- Job: guide one of two upright rods on which a pair of pushing jaws rises and sinks by 125 mm in a stave milling machine.
- Datum: the rod's axis at the top of a 15 mm steel plate with a 24 mm bore.
- Rod: 16 mm, hard chromed. In the raised position its lower end is 48 mm below the datum, and the bush must still guide it over its full length.
- Seal: a bought wiper, 22 mm outside and 4 mm high, which has to sit at the top.
- Load: 250 N sideways, 190 mm above the datum, only while the rod stands still in the raised position. It moves almost unloaded.
- Play on the rod: under 0.1 mm once fitted.
- Fine oak dust, little greasing.
- 20 a year.

The side load acts far above the plate, so guiding length matters most. Downward, the raised rod's end sets the limit: I stop the bush 43 mm below the datum, 5 mm short of it. Upward, a collar of 32 mm stands 7 mm high and holds the wiper in a 4 mm recess. That leaves 46 mm of bore on the rod.

With 250 N at 190 mm, the upper edge of the bore takes the most: 250 x 233/46, about 1,270 N. Phosphor bronze bears that on a chromed rod, and it forgives poor greasing. The bush is turned from bar in one clamping, so that bore and outside run true.

The outside is 24.06 mm, a press fit of 0.06 in the plate, and the collar stops it at depth. Pressing closes the bore by about 0.05 mm, but only within the 15 mm of plate. The 28 mm of bush that hang below the plate aren't squeezed: a bore turned to 16.12 mm would end with about 0.07 mm of play in the plate but keep 0.12 mm below it, which misses the limit of 0.1 mm by 0.02 mm. So I have the bore turned to 15.9 mm, as the model shows it, and reamed right through to 16.07 mm once the bush is in the plate and before the wiper goes in. That gives 0.07 mm of play over the full length. A taper at the lower end starts the bush straight.

The model, in OpenSCAD:

```openscad
// Guide bush.

$fn = 96;
eps = 0.01;

lead_in = 0.5;
rod_d = 16;
bush_d = 24;
bush_l = 50;
collar = [32, 7];  // diameter, height
wiper = [22, 4];   // diameter, depth

top = collar[1];
low = top - bush_l;
d = bush_d + 0.06;  // 0.06 tight in the plate; once pressed in, the bore is reamed through to 16.07, before the wiper goes in
bore = rod_d - 0.1;

// A profile of [diameter, z] revolved about z.
module turned(corners) {
    rotate_extrude()
        polygon([for (c = corners) [c[0] / 2, c[1]]]);
}

// A fitting bore down along z with its lead-in.
module seat(d, face, depth) {
    turned([
        [0, face + eps],
        [d + 2 * lead_in, face + eps],
        [d + 2 * lead_in, face],
        [d, face - lead_in],
        [d, face - depth],
        [0, face - depth]
    ]);
}

difference() {
    turned([
        [bore, top],
        [collar[0] - 1, top],
        [collar[0], top - lead_in],
        [collar[0], 0],
        [d, 0],
        [d, low + 1],
        [d - 2, low],
        [bore, low]
    ]);
    seat(wiper[0], top, wiper[1]);
}
```
